Please design the front right edge member of the robot's base, two a year. It closes the frame between a lengthwise tube and the side tube, and takes the push when the robot leans on something: 240 N inward, at any point.

Take the lengthwise tube's outer face as zero. The side tube's inner face is at 159 mm. Flat joining plates lie above and below, 20 mm apart. The lower one has 4 mm rivets at 29 and 134 mm, the upper one at 14, 29 and 44 mm, all on the member's centre line. A cover plate is riveted to the front face at 14 and 44 mm, at mid-height. Only the outside can be reached for riveting. It is used indoors and gets scraped.

Blind riveting from outside calls for thin walls with a hollow behind them, so this is a 159 mm length of 20 x 20 x 1.5 mm box tube in 6063. It is sawn, drilled in a jig and left bare. The 20 mm height fills the space between the joining plates.

At mid-span 240 N gives 240 x 159 / 4 = 9,500 N mm. The section modulus is about 640 mm3, so the stress is 15 MPa. A push at the hole 44 mm along gives much the same, since the moment there is smaller. A solid bar would add weight for nothing and leave the rivets no room to form.

The 4.1 mm holes pass one wall only at top and bottom. The two for the cover plate are drilled straight through front and back.

The model, in CadQuery:

```python
"""Bumper tube."""

import cadquery as cq

RIVET_HOLE = 4.1  # for ISO 15977 blind rivets, 4 mm
HALF_X = 280
TUBE, TUBE_WALL = 20, 1.5
MAIN_W, MAIN_X = 30, 86  # the two tubes that run from end to end
MAIN_OUT = MAIN_X + MAIN_W / 2
STRAP_END = (130, 235)
GUSSET_END = (115, 130, 145)
STRIP_RIVETS = (115, 145)


def box_tube(length, under, over, across):
    """A length of box tube along x, standing on z = 0, with rivet holes in its walls."""
    tube = (
        cq.Workplane("YZ", origin=(0, 0, TUBE / 2))
        .rect(TUBE, TUBE)
        .rect(TUBE - 2 * TUBE_WALL, TUBE - 2 * TUBE_WALL)
        .extrude(length)
    )
    under_holes = cq.Workplane("XY").pushPoints(under).circle(RIVET_HOLE / 2).extrude(TUBE_WALL)
    over_holes = (
        cq.Workplane("XY", origin=(0, 0, TUBE))
        .pushPoints(over)
        .circle(RIVET_HOLE / 2)
        .extrude(-TUBE_WALL)
    )
    across_holes = (
        cq.Workplane("XZ", origin=(0, 0, TUBE / 2))
        .pushPoints(across)
        .circle(RIVET_HOLE / 2)
        .extrude(TUBE / 2, both=True)
    )
    return tube.cut(under_holes).cut(over_holes).cut(across_holes)


def along(places, start):
    return [(place - start, 0) for place in places]


result = box_tube(
    HALF_X - TUBE - MAIN_OUT,
    under=along(STRAP_END, MAIN_OUT),
    over=along(GUSSET_END, MAIN_OUT),
    across=along(STRIP_RIVETS, MAIN_OUT),
)
```
